- Turns upright in a coolant tank at 7 rpm and lifts floating oil on both faces.
- Datum: the shaft's axis, and the face of the hub that carries the disk.
- Hub: 38 mm across, two #10-32 threads at ±12.7 mm. The 7.92 mm shaft stands 8.35 mm out of it.
- Liquid surface: 231 to 271 mm below the axis. Tank floor: 351 mm below.
- A fixed post stands 315.5 mm to one side of the axis.
- Wanted: 5 L/h at the highest level, with an oil film taken as 0.055 mm on each face.
- The shaft bears at most 50 N, hub included. It gives up to 3 N·m.
- Two blades press on opposite faces near the rim with about 5 N each.
- Coolant and oil at 5 to 60 °C.
- 1,500 a year.

The oil rate asks for a large disk and the post limits it. At 609.6 mm across, the rim clears the post by 10.7 mm, and the disk dips 74 mm at the highest level. It then lifts π(304.8² − 230.8²) × 2 × 0.055 = 13.7 mL a turn, or 5.75 L/h.

The shaft's 50 N settles the material. Steel only 3 mm thick would weigh 67 N. HDPE of 12.7 mm weighs 34.5 N and stands the coolant. Half that thickness would have an eighth of the stiffness against any difference between the two blades' forces.

I rout it from stock sheet at its full thickness, so neither face needs cutting. An 8.2 mm bore centres it on the shaft end, and two 5.1 mm holes take the screws into the hub. A 0.5 mm chamfer breaks the rim so that it doesn't cut the blades.

The model, in CadQuery:

```python
"""Disk."""

import cadquery as cq

NO10_CLEAR = 5.1
DISK_D, DISK_T, EDGE = 609.6, 12.7, 0.5
DISK_BORE = 8.2
DISK_SCREWS = 25.4
DISK_HOLES = [(s * DISK_SCREWS / 2, 0) for s in (-1, 1)]

disk = cq.Workplane("XY").circle(DISK_D / 2).extrude(DISK_T)
disk = disk.edges("%CIRCLE").chamfer(EDGE)

holes = (
    cq.Workplane("XY")
    .circle(DISK_BORE / 2)
    .extrude(DISK_T)
    .union(cq.Workplane("XY").pushPoints(DISK_HOLES).circle(NO10_CLEAR / 2).extrude(DISK_T))
)

result = disk.cut(holes)
```
